At each rear corner of a sweeper's upper frame an upright joins a foot plate to a roof rail, and body panels and the rear door hang on it. Heights count from the foot plate's top. The rail, a 25 mm square tube, has its underside at 764 mm. On the inboard face M6 screws for the tail panel come at 279 and 439 mm, and for a door hinge at 591 and 647 mm. On the front face one M6 screw for a side panel comes at 543 mm. The open door and a hand on it bend the post with about 10 N m in the fore-and-aft plane. Rain can get in. The foot plate has a 7 mm drain hole, but the chassis rail it is screwed down on covers it. With a left and a right in every machine, 400 a year are needed.

The post has to weld flush to a 25 mm rail, so it is the same 25 × 25 mm tube in S235, with a 1.5 mm wall, sawn square to 764 mm.

A wall that thin can't hold a thread. Each screw gets a 9 mm hole for an M6 rivet nut, which is set after welding and powder coating.

The holes go through both opposite walls. The same post then serves left and right, and 400 identical pieces need one drilling jig and can't be mixed up. The cost is an empty hole opposite each nut.

Rain runs out again through a 6 mm drain hole in the inboard and outboard walls, centred 6 mm above the foot plate. Without it, with the foot plate's hole covered, water could stand up to the lowest screw holes, about 274 mm high, rust the tube from inside and split it in frost. The 3 mm of wall under the drain leave room for the weld; the little water that stays there has room to freeze. Left and right stay the same.

The weakest section is at 543 mm, where the holes pierce the two walls that carry the door's bending. About 680 mm³ of section modulus is left there. Even if the full 10 N m acted at that point, the stress would be 15 MPa, so a thicker wall would only add weight high up.

CAD program (CadQuery, mm):

```python
"""Rear post, about its own axis: X runs rearward, Y to the machine's right. Z counts from the paving; the foot plate's top is at 511."""

import cadquery as cq

SHEET = 3
RIVET_HOLE = 9
DECK = 508
POST = 25
POST_WALL = 1.5
POST_R = 3
FRAME_TOP = 1300
HINGE_RAIL_Z = 1054
TAIL_BRACKETS = (790, 950)
CARRIER_SCREW_Z = (1102, 1158)
POST_DRAIN_D = 6
POST_DRAIN_UP = 6  # from the foot plate's top to the drain's middle; leaves 3 for the weld


def bar(size, r, a, b):
    """A square bar with rounded corners, upright from a to b."""
    return (
        cq.Workplane("XY", origin=(0, 0, a))
        .rect(size, size)
        .extrude(b - a)
        .edges("|Z")
        .fillet(r)
    )


def holes(plane, centres, d):
    return cq.Workplane(plane).pushPoints(centres).circle(d / 2).extrude(POST, both=True)


POST_FOOT = DECK + SHEET
top = FRAME_TOP - POST
along_x = [HINGE_RAIL_Z]
along_y = TAIL_BRACKETS + CARRIER_SCREW_Z

result = (
    bar(POST, POST_R, POST_FOOT, top)
    .cut(bar(POST - 2 * POST_WALL, POST_R - POST_WALL, POST_FOOT, top))
    .cut(holes("YZ", [(0, z) for z in along_x], RIVET_HOLE))
    .cut(holes("XZ", [(0, z) for z in along_y], RIVET_HOLE))
    .cut(holes("XZ", [(0, POST_FOOT + POST_DRAIN_UP)], POST_DRAIN_D))  # drains the post, as the chassis rail covers the foot plate's hole
)
```
